This base carries a microgripper's guide, drive and encoder; 150 a year, dry room. Datum: centre of the underside, tips towards −y. Host: 30 × 17 mm pad, M1.6 screws at (±13.5, ±6.6), 2 mm dowels at ±(3, 6.6). Two guide rails sit at z 4, |y| 4.6 to 8.5, M1.6 screws at |x| 0 and 9, |y| 6.6. Their lugs, |x| 4.4 to 7.6, |y| 4.6 to 5.8, reach z 1.4; the rear pair locates, screws push the front pair. The drive's foot sits at z 1, screwed at (−12.1, ±2.4); its lever tilts, out to x 3.4. One drive screw is turned from −x at z 2.2; another, at (12.1, −2.7), lifts a spring. Encoder board: 8 × 4.3 mm, centre (5.75, 2.4), underside z 1.65. Carriage stops: x ±13.9. Cable: 1.5 mm, +x end; an M1.6 screw at (12.1, 0) earths its screen. Load: 5 N down on each of the two tips, 39 mm out, so 390 N mm.

The load is small and the gripper must be light, so I mill the base from 6061 in two set-ups on a five-axis machine, 4 mm high.

- One pocket, 27.8 mm long, takes drive and encoder. Its end walls, 1.1 mm thick, are the carriage stops.
- The floor is 1 mm thick under the drive's foot and 0.7 mm under the lever, which so has 0.3 mm to tilt.
- The encoder board rests on a plinth left standing at z 1.65. A rim locates it by one side and one end.
- A deck at z 2 gives the spring's screw enough thread, and takes an earth screw too.
- Four notches take the rail lugs. Their end walls leave 0.02 mm of play over each pair, so both rails end flush. The rear notches end in the locating shoulder; the front ones leave 0.2 mm for the push of two M1.6 screws.
- The drive's screw heads sink 0.1 mm below the host face.
- A hole in the −x wall admits the key.

The part in FreeCAD (millimetres):

```python
"""Base."""

import FreeCAD as App
import Part
from FreeCAD import Vector

M16 = (1.6, 0.35, 1.7)
head_land = 0.05  # rim of a countersunk head
flush_head = 2.4
mouth = 0.1  # lead-in of tapped holes
small_r = 0.65
pocket_r = 1.25
stage_length = 30
stage_width = 17
base_height = 4
base_floor = 1
well_floor = 0.7  # under the drive's lever
well_gap = 0.3  # ahead of the lever
end_wall = 1.1
deck = (10.3, 1.4, 2)  # its edges in x and y and its top; it holds the friction screw and the earth screw
deck_screw_x = 12.1
host_x = 13.5  # four M1.6 threads for the host
vent = (1.8, 1.4)  # width and depth of the notches that vent them
host_sink = 0.1  # keeps the drive screws' heads off the host
host_dowel_x = 3
host_dowel_d = 2
stage_cable_d = 1.5
stage_cable_y = 3.6
glue_port = (2.2, 1.45, 0.8)  # y, z and diameter of the hole beside the cable
sleeve_wall = 0.2  # silicone sleeves grip the cables where they leave
glue_gap = 0.05
rail_gap = 0.7
slide_width = 7.8
slide_lift = 0.5
rail_width = (stage_width - slide_width) / 2 - rail_gap
rail_inner = slide_width / 2 + rail_gap
slide_bottom = base_height + slide_lift
rail_screw_y = 6.6
rail_screw_pitch = 9
lug_x = 6
lug = (3.2, 1.2, 2.6)  # under the outer rails, for the shoulder and the preload screws
lug_play = 0.02  # of a rail's two lugs between the notches' end walls; it keeps both rails' ends flush for the finger that is screwed to them
lug_notch_x = 4  # where a notch begins
preload_room = 0.2
preload_z = 2.6
band = (14.8, 2.4, 0.15)  # raised under the slide rail: its ground face seats the track, its edge the scale
drive_thickness = 2.4
drive_width = 8.8
drive_foot = 2.8
drive_screw_y = 2.4
drive_hinge = (1.4, 0.3)  # length and thickness
drive_bar = 1
drive_abutment = 2.2
drive_slot = 1.35
drive_tail = (2.9, 0.3)  # length of the friction spring's seat, and its step below the top
pad_x = -2.2
pad_block = (2.6, 2.4)
stack = (3, 2, 2)
stack_cap = (0.5, 0.04)  # length and crown of its steel end piece, which takes the screw's tip at one point
stack_seat = 0.2  # depth of its seat in the pad block
stack_gap = 0.3  # between the cap and the abutment
key_way = 1.8  # through the end wall and the foot to the stack screw
spring = (3.4, 1, 0.46)  # width at the root and at the tip, and thickness
stack_z = base_floor + drive_thickness / 2
block_x = (pad_x - pad_block[0] / 2, pad_x + pad_block[0] / 2)
stack_x = block_x[0] + stack_seat
cap_x = stack_x - stack[0] - stack_cap[0]
abutment_x = cap_x - stack_gap - drive_abutment
foot_x = abutment_x - drive_hinge[0]
drive_screw_x = foot_x - drive_foot / 2
tail_x = block_x[1] + drive_slot
drive_end = tail_x + drive_bar
spring_at = (tail_x + drive_tail[0] / 2, (spring[0] - drive_width) / 2)
board_thickness = 0.8
encoder_board = (8, 4.3, 0.7)
encoder_x = drive_end + well_gap + encoder_board[0] / 2
read_head = (3, 3, 0.9)
glass_scale = (14.5, 2.4, 0.5)
read_gap = 0.8  # from the read head's top to the scale; the chip reads from 0.5 to 1
plinth_rim = 0.8  # level with the deck, along the board's front edge and its end
encoder_y = (band[1] + glass_scale[1]) / 2
scale_z = slide_bottom + band[2] - glass_scale[2]
encoder_top = scale_z - read_gap - read_head[2]
encoder_seat = encoder_top - board_thickness
encoder_end = encoder_x + encoder_board[0] / 2
encoder_edge = encoder_y - encoder_board[1] / 2
plinth_x = (encoder_end - encoder_board[0], encoder_end + plinth_rim)
plinth_y = encoder_edge - plinth_rim
stage_cable_z = 2.55
stage_cable_hole = stage_cable_d + 2 * sleeve_wall + glue_gap
SIDES = (1, -1)
room_length = stage_length - 2 * end_wall
rail_screws = [(k * rail_screw_pitch, s * rail_screw_y) for s in SIDES for k in (-1, 0, 1)]
host_screws = [(k * host_x, s * rail_screw_y) for s in SIDES for k in SIDES]
host_dowels = [(s * host_dowel_x, s * rail_screw_y) for s in SIDES]
drive_screws = [(drive_screw_x, s * drive_screw_y) for s in SIDES]
deck_screws = [(deck_screw_x, spring_at[1]), (deck_screw_x, 0)]
lug_end = lug_x + lug[0] / 2
lug_shoulder = rail_inner + lug[1]


def outline(*corners):
    """A face with square corners, each given as x, y and its rounding radius."""
    points = [Vector(x, y, 0) for x, y, _ in corners]
    arcs = []
    for i, (_, _, radius) in enumerate(corners):
        point = points[i]
        back = (points[i - 1] - point).normalize()
        ahead = (points[(i + 1) % len(points)] - point).normalize()
        inward = back + ahead
        centre = point + inward * radius
        middle = centre - inward.normalize() * radius
        arcs.append((point + back * radius, middle, point + ahead * radius))
    edges = []
    for i, arc in enumerate(arcs):
        edges.append(Part.Arc(*arc).toShape())
        edges.append(Part.LineSegment(arc[2], arcs[(i + 1) % len(arcs)][0]).toShape())
    return Part.Face(Part.Wire(edges))


def span(x0, x1, y0, y1, radius):
    """A rounded rectangle between four edges."""
    return outline((x0, y0, radius), (x1, y0, radius), (x1, y1, radius), (x0, y1, radius))


def prism(face, z, height=base_height):
    return face.translated(Vector(0, 0, z)).extrude(Vector(0, 0, height))


def counter_sink_hole(point, direction, radius, sink_radius, depth=2 * base_height):
    """A hole with a 90 degree countersink at its start."""
    hole = Part.makeCylinder(radius, depth, point, direction)
    return hole.fuse(Part.makeCone(sink_radius, 0, sink_radius, point, direction))


def base_room():
    """The pocket for drive and encoder."""
    return span(-room_length / 2, room_length / 2, -rail_inner, rail_inner, pocket_r)


def base_low_room():
    """The pocket round the deck and the encoder's plinth, which stands clear of the rear rail's lug, with a notch for each rail lug."""
    notch_end = lug_end + lug_play / 2
    return [
        outline((-room_length / 2, -rail_inner, pocket_r), (deck[0], -rail_inner, small_r), (deck[0], plinth_y, small_r),
                (plinth_x[0], plinth_y, small_r), (plinth_x[0], rail_inner, small_r), (-room_length / 2, rail_inner, pocket_r)),
        outline((plinth_x[1], deck[1], small_r), (room_length / 2, deck[1], small_r),
                (room_length / 2, rail_inner, pocket_r), (plinth_x[1], rail_inner, small_r)),
        span(-notch_end, -lug_notch_x, -lug_shoulder - preload_room, lug_shoulder, small_r),
        span(lug_notch_x, notch_end, -lug_shoulder - preload_room, plinth_y - small_r, small_r),
        span(lug_notch_x, notch_end, rail_inner - small_r, lug_shoulder, small_r),
    ]


def base_well():
    """Frees the drive's lever."""
    well_end = tail_x + drive_tail[0] + well_gap
    return outline(*[(x, y, small_r) for x, y in (
        (foot_x, -rail_inner), (well_end, -rail_inner), (well_end, plinth_y),
        (plinth_x[0], plinth_y), (plinth_x[0], rail_inner), (foot_x, rail_inner))])


def base_vent(x, y):
    """A notch from a host screw out through the long side."""
    r = vent[0] / 2
    side = 1 if y > 0 else -1
    left, right = Vector(x - r, y, 0), Vector(x + r, y, 0)
    end = Part.Arc(left, Vector(x, y - side * r, 0), right).toShape()
    sides = Part.makePolygon([right, Vector(x + r, side * stage_width, 0), Vector(x - r, side * stage_width, 0), left])
    return Part.Face(Part.Wire([end] + sides.Edges))


base = Part.makeBox(stage_length, stage_width, base_height, Vector(-stage_length / 2, -stage_width / 2, 0))
base = base.cut(prism(base_room(), deck[2]))
for face in base_low_room():
    base = base.cut(prism(face, base_floor)).removeSplitter()
# The seat on the plinth sets the read gap, and locates the encoder board by a side and an end
base = base.cut(prism(span(foot_x, encoder_end, encoder_edge, rail_inner, small_r), encoder_seat)).removeSplitter()
base = base.cut(prism(base_well(), well_floor, base_floor - well_floor)).removeSplitter()
for x, y in host_screws:
    base = base.cut(prism(base_vent(x, y), base_height - vent[1]))
base = base.removeSplitter()

up = Vector(0, 0, 1)
holes = [counter_sink_hole(Vector(x, y, base_height), Vector(0, 0, -1), M16[0] / 2, M16[0] / 2 + mouth)
         for x, y in rail_screws]
holes += [counter_sink_hole(Vector(x, y, 0), up, M16[0] / 2, M16[0] / 2 + mouth)
          for x, y in host_screws + deck_screws]
holes += [counter_sink_hole(Vector(x, y, 0), up, host_dowel_d / 2, host_dowel_d / 2 + mouth)
          for x, y in host_dowels]
holes += [counter_sink_hole(Vector(x, y, 0), up, M16[2] / 2, flush_head / 2 + head_land + host_sink)
          for x, y in drive_screws]
holes += [counter_sink_hole(Vector(s * lug_x, -stage_width / 2, preload_z), Vector(0, 1, 0),
                            M16[0] / 2, M16[0] / 2 + mouth, rail_width) for s in SIDES]
holes.append(Part.makeCylinder(stage_cable_hole / 2, end_wall + pocket_r,
                               Vector(stage_length / 2, stage_cable_y, stage_cable_z), Vector(-1, 0, 0)))
holes.append(Part.makeCylinder(glue_port[2] / 2, end_wall + small_r,
                               Vector(stage_length / 2, glue_port[0], glue_port[1]), Vector(-1, 0, 0)))
holes.append(Part.makeCylinder(key_way / 2, end_wall, Vector(-stage_length / 2, 0, stack_z), Vector(1, 0, 0)))
for hole in holes:
    base = base.cut(hole)

result = base
Part.show(result)
```
